Base of a walking aid's left hip pod, 5,000 a year, in sweat and light rain. Datum: hip axis at the back face; x to the tail, y up, z outward.

- Hanger: face at z = -1.5, 1.5 mm thick, 17.2 mm centre hole; three M4 screws, 60 mm circle, at 40, 160 and 280°. It has three sets of holes, 13° apart, so that the pod can be turned to suit the belt's slope.
- Pivot shaft: 8 mm, foot flats 7 mm apart; an M4 screw with a 12 mm washer clamps it from behind.
- Follower: slides in a 20 mm square way, centred on z = 13, x = 28 to 56. Its cap sits at z = 13, screwed at x = 33 and 51, y = ±15.2.
- Adjuster: 8 mm screw on z = 13; its 16 mm washer pushes tailward with 254 N at x = 112.3.
- Spring: 19 mm, on z = 13 between follower and adjuster; its seat, 19.7 mm wide, slides along the floor between x = 91.2 and 108.4.
- Arm: 36 mm hub on the hip axis and 12 mm wide shank, z = 3.7 to 8.7, centreline 12 mm off-axis; heads from 265° to 125° through 180°, between 8 mm polyurethane bumpers.
- Arm guard: screwed at z = 9.1, at (-14.6, 31.3) and (24.4, -24.4).
- Cover: 88 mm head, 31 mm tail, ends at x = 119; screws at (38, ±24) and (66, ±15).

One moulding has to hold the shaft, channel and thrust wall in line, so I use PA6-GF30 for stiffness. The floor is 3 mm and most walls are 2.2 mm.

The 254 N thrust decides the tail. The washer spreads it to about 1.7 MPa on an end wall some 4.3 mm thick. To carry that wall, the side walls thicken to 3.1 mm at the floor and rise to z = 18, 5 mm above the screw's axis, and sweep up into it. They follow the cover's inside, and so thin to little more than 1 mm at their top edge. The 8.2 mm hole is closed all round, so the loaded adjuster can't lift out.

The head's wall is cut away where the arm swings, with 0.7 mm between arm and floor. Cups whose bore narrows from 7.6 mm to 7.5 mm at the floor squeeze the 8 mm bumpers in place.

On the back, a 17 mm ring centres the hanger, and three pads have 5 mm holes for heat-set M4 inserts. Cover screws enter from behind through hollow pillars. The shaft's hole has two flats, so the shaft can't turn.

The part in CadQuery (millimetres):

```python
"""Chassis left."""

from itertools import pairwise
from math import cos, radians, sin, tan
import cadquery as cq

HIP_RANGE = (-30, 110)
DRAFT = 0.6
ROOT_R = 0.6
LEAD_IN = 0.4
HANGER_T = 1.5
PAD_HEIGHT = 1.5
RIM = [(-44, 0), (-40.7, 17), (-31.5, 31.5), (-17, 41), (0, 44), (15, 42.5), (30, 38), (54, 28.5), (71, 21.5), (84, 17), (98, 15.7), (119, 15.5)]  # tail's end
RIDGE = [(-25, 0), (-23, 10), (-17.5, 18.5), (-9, 23.5), (3, 25.5), (16, 25), (30, 22.5), (54, 16), (71, 10), (84, 6.5), (98, 4.5), (118.2, 4)]
COVER_WALL = 2
FLOOR, CHASSIS_WALL, SKIRT_GAP = 3, 2.2, 0.3
AXIS_Z, BARREL = 13, 20  # spring's axis and channel
BARREL_X = (28, 56)
END_WALL_X, JOURNAL_HOLE = 112.3, 8.2
TAIL_X, TAIL_WALL, TAIL_TOP, TAIL_CORNER, TAIL_GUSSET = (80, 98), 3.1, 18, 2, 4  # the side walls rise and thicken to carry the end wall: 28 MPa at 254 N
TAIL_FLANK = [(15.5, 0.06), (17.5, 0.13), (23.1, 0.46), (24.5, 0.56)]  # follows the cover's inside
BRIDGE_SCREWS = [(x, y) for x in (33, 51) for y in (-15.2, 15.2)]
COVER_SCREWS = [(38, -24), (38, 24), (66, -15), (66, 15)]
PILOT_D = 2.05
TAPPING_CLEAR = 2.8
BOSS_D = 5.6
PILLAR_D = 8.6
PILLAR_BORE = 5.5
PILLAR_SEAT = 14.5
PILLAR_TOP = 16.5
PAD_CIRCLE, PAD_D, PAD_ANGLES = 60, 11, (40, 160, 280)
INSERT_HOLE = 5
POD_PILOT = (17, 13)  # the ring on which the pod turns from setting to setting
BUMPER_D = 8
BUMPER_REACH = (30, 34.3)
BUMPER_PROUD = 1.5
CUP_D, CUP_BORE = 12, 7.7  # squeezes the bumper
SHROUD_ANGLE = 35
SHROUD_Z = 9.1
SHROUD_SCREWS = [(6, 34), (6, -34)]
SHROUD_RIBS, SHROUD_RIB_T = [(7.5, 17.8), (10, -20)], 1.6  # run from the screws toward the hub, and shut the slot's ends
SHAFT_D = 7.98
SHAFT_SHOULDER = 10.5
SHAFT_FLATS = 7
FLOOR_TIGHT = 0.05
ARM_WIDTH = 12
ARM_OFFSET = 12
ARM_CRANK = 35
SOCKET_ANGLE = 70  # forward of plumb, standing


def turned(x, y, angle):
    """The point (x, y), turned about the origin."""
    c, s = cos(radians(angle)), sin(radians(angle))
    return cq.Vector(x * c - y * s, x * s + y * c)


def polar(radius, angle):
    return turned(radius, 0, angle)


def post(d, z0, z1, at=(0, 0), draft=DRAFT):
    """A boss or cored hole, d across at z0, that narrows toward z1."""
    height = abs(z1 - z0)
    return cq.Solid.makeCone(d / 2, d / 2 - height * tan(radians(draft)), height, cq.Vector(at) + cq.Vector(0, 0, z0), cq.Vector(0, 0, z1 - z0))


def lead_in(d, z, at=(0, 0), size=LEAD_IN, way=1):
    """The countersink of a hole that opens at z, upward (1) or downward (-1)."""
    return post(d + 2 * size, z, z - way * (size + 0.5), at, 45)


def roots(part, z):
    """The edges at which walls and bosses rise from the floor at height z."""
    level = part.faces("|Z").filter(lambda face: abs(face.Center().z - z) < 0.01)
    floor = max(level.vals(), key=lambda face: face.Area())
    return part.newObject([edge for wire in floor.innerWires() for edge in wire.Edges()])


PADS = [polar(PAD_CIRCLE / 2, angle) for angle in PAD_ANGLES]


def both_sides(half):
    return [cq.Vector(x, y) for x, y in half[:0:-1]] + [cq.Vector(x, -y) for x, y in half]


def teardrop(z, share=0, inset=0, tail=0):
    """The pod's outline at height z, a share of the way from rim to ridge, and inset from there; by so much more along the tail."""
    rim = both_sides(RIM)
    knots = [sum((b - a).Length for a, b in pairwise(rim[: k + 1])) for k in range(len(rim))]
    points = [a + (b - a) * share for a, b in zip(rim, both_sides(RIDGE))]
    along = [(c - a).normalized() for a, c in zip(points, points[2:])]
    inward = [cq.Vector(-1, -1), *(cq.Vector(-d.y, d.x) for d in along), cq.Vector(-1, 1)]
    points = [p + way * (inset + tail * (p.x >= TAIL_X[1])) + cq.Vector(0, 0, z) for p, way in zip(points, inward)]
    return cq.Wire.assembleEdges([cq.Edge.makeSpline(points, parameters=knots), cq.Edge.makeLine(points[-1], points[0])])


def by_arm(flexion, x, y):
    """A point of the pod beside the arm's shank, which runs along -y at x = ARM_OFFSET."""
    return turned(x, y, ARM_CRANK - SOCKET_ANGLE - flexion)


BUMPERS = [by_arm(end, ARM_OFFSET + way * (ARM_WIDTH + BUMPER_D) / 2, -reach) for end, way, reach in zip(HIP_RANGE, (1, -1), BUMPER_REACH)]


def by_shroud(at):
    """A point of the shroud in the pod's frame."""
    return turned(*at, SHROUD_ANGLE)


def chassis_room(inset):
    """Rounded where the floor and the side walls meet the end wall."""
    room = cq.Solid.makeLoft([teardrop(z, 0, inset + CHASSIS_WALL - lean, TAIL_WALL - CHASSIS_WALL) for z, lean in ((FLOOR, 0), (2 * AXIS_Z, 0.3))], True)
    end_wall = cq.Plane((END_WALL_X, 0, AXIS_Z), (0, 1, 0), (cos(radians(DRAFT)), 0, -sin(radians(DRAFT))))
    return (
        cq.Workplane(obj=room)
        .cut(cq.Workplane(end_wall).rect(200, 200).extrude(50))
        .faces(">X").edges("<Y or >Y").fillet(TAIL_CORNER)
        .faces("<Z").edges().fillet(ROOT_R)
    )


def journal_hole():
    """Closed all round, so that the loaded adjuster stays in with the cover off."""
    return cq.Solid.makeCone(JOURNAL_HOLE / 2, JOURNAL_HOLE / 2 + 40 * tan(radians(1)), 40, cq.Vector(END_WALL_X - 0.5, 0, AXIS_Z), cq.Vector(1, 0, 0))


def make_chassis_left():
    inset = COVER_WALL + SKIRT_GAP
    rear, front = (ARM_OFFSET + way * (ARM_WIDTH / 2 + BUMPER_PROUD) for way in (1, -1))
    low, high = HIP_RANGE
    pod = cq.Solid.makeLoft([teardrop(0, 0, inset), *(teardrop(z, share, inset + 0.15) for z, share in [(AXIS_Z, 0), *TAIL_FLANK])], True)
    part = cq.Workplane(obj=pod).cut(chassis_room(inset))

    # the side walls rise above the spring's axis toward the tail, and sweep up into the end wall that takes its thrust
    air = (
        cq.Workplane("XZ", origin=(0, 60, 0))
        .polyline([(-60, AXIS_Z), (TAIL_X[0], AXIS_Z), (TAIL_X[1], TAIL_TOP), (END_WALL_X + 0.2, TAIL_TOP), (END_WALL_X + 0.4, 30), (-60, 30)])
        .close()
        .extrude(120)
        .edges(cq.selectors.NearestToPointSelector((END_WALL_X + 0.2, 0, TAIL_TOP))).fillet(TAIL_GUSSET)
        .edges(cq.selectors.NearestToPointSelector((TAIL_X[0], 0, AXIS_Z))).fillet(20)
    )
    part = part.cut(air).cut(journal_hole())

    # the bumpers' cups are one with the wall; the slot's ends open them, and stop the arm once a bumper is flat
    for screw, end in zip(SHROUD_SCREWS, SHROUD_RIBS):
        at, tip = by_shroud(screw), by_shroud(end)
        rib = (
            cq.Workplane(cq.Plane((at + tip) / 2 + cq.Vector(0, 0, FLOOR), tip - at, (0, 0, 1)))
            .slot2D((tip - at).Length + SHROUD_RIB_T, SHROUD_RIB_T)
            .extrude(SHROUD_Z - FLOOR, taper=DRAFT)
        )
        part = part.union(rib).union(post(BOSS_D + 1.2, FLOOR, SHROUD_Z, at)).cut(post(PILOT_D, SHROUD_Z, FLOOR, at))
    for at in BUMPERS:
        part = (
            part.union(post(CUP_D, FLOOR, SHROUD_Z, at))
            .cut(post(CUP_BORE, AXIS_Z + 1, FLOOR, at))
            .cut(lead_in(CUP_BORE, SHROUD_Z, at))
            .cut(post(CUP_BORE + 2 * LEAD_IN, SHROUD_Z, AXIS_Z + 1, at, -DRAFT))
        )
    slot = (
        cq.Workplane("XY", origin=(0, 0, AXIS_Z + 1))
        .polyline([by_arm(low, rear, -20), (0, 0), by_arm(high, front, -20), by_arm(high, front, -60), (-70, 0), (-50, -60), by_arm(low, rear, -60)])
        .close()
        .extrude(FLOOR - AXIS_Z - 1, taper=1)
    )
    part = part.cut(slot)

    # the guide's channel and the bridge's bosses
    channel = (
        cq.Workplane("XY", origin=(sum(BARREL_X) / 2, 0, FLOOR))
        .rarray(1, BARREL + CHASSIS_WALL, 1, 2)
        .rect(BARREL_X[1] - BARREL_X[0], CHASSIS_WALL)
        .extrude(AXIS_Z - FLOOR, taper=DRAFT)
    )
    part = part.union(channel)
    for at in BRIDGE_SCREWS:
        part = part.union(post(BOSS_D + 1.2, FLOOR, AXIS_Z, at)).cut(post(PILOT_D, AXIS_Z, FLOOR, at))
    for at in COVER_SCREWS:
        part = (
            part.union(post(PILLAR_D, FLOOR, PILLAR_TOP, at))
            .cut(post(PILLAR_BORE, 0, PILLAR_SEAT, at))
            .cut(post(TAPPING_CLEAR, PILLAR_TOP, PILLAR_SEAT, at))
        )
    part = roots(part, FLOOR).fillet(ROOT_R)

    # pads and pilot for the hanger
    for at in PADS:
        part = part.union(post(PAD_D, 0, -PAD_HEIGHT, at))
    part = part.cut(cq.Workplane("XY", origin=(0, 0, -FLOOR)).pushPoints(PADS).circle(INSERT_HOLE / 2).extrude(2 * FLOOR))
    pilot = cq.Workplane(obj=post(POD_PILOT[0], 0, -PAD_HEIGHT - HANGER_T)).faces("<Z").edges().chamfer(LEAD_IN)
    part = part.union(pilot).cut(post(POD_PILOT[1], -PAD_HEIGHT - HANGER_T, 0, draft=2))

    # the shaft's foot is pressed in, and keyed by two flats
    foot = (
        cq.Workplane("XY")
        .circle((SHAFT_D - FLOOR_TIGHT) / 2)
        .extrude(FLOOR)
        .intersect(cq.Workplane("XY").rect(SHAFT_FLATS, SHAFT_SHOULDER).extrude(FLOOR))
    )
    return part.cut(foot).cut(lead_in(SHAFT_D, FLOOR))


result = make_chassis_left()
```
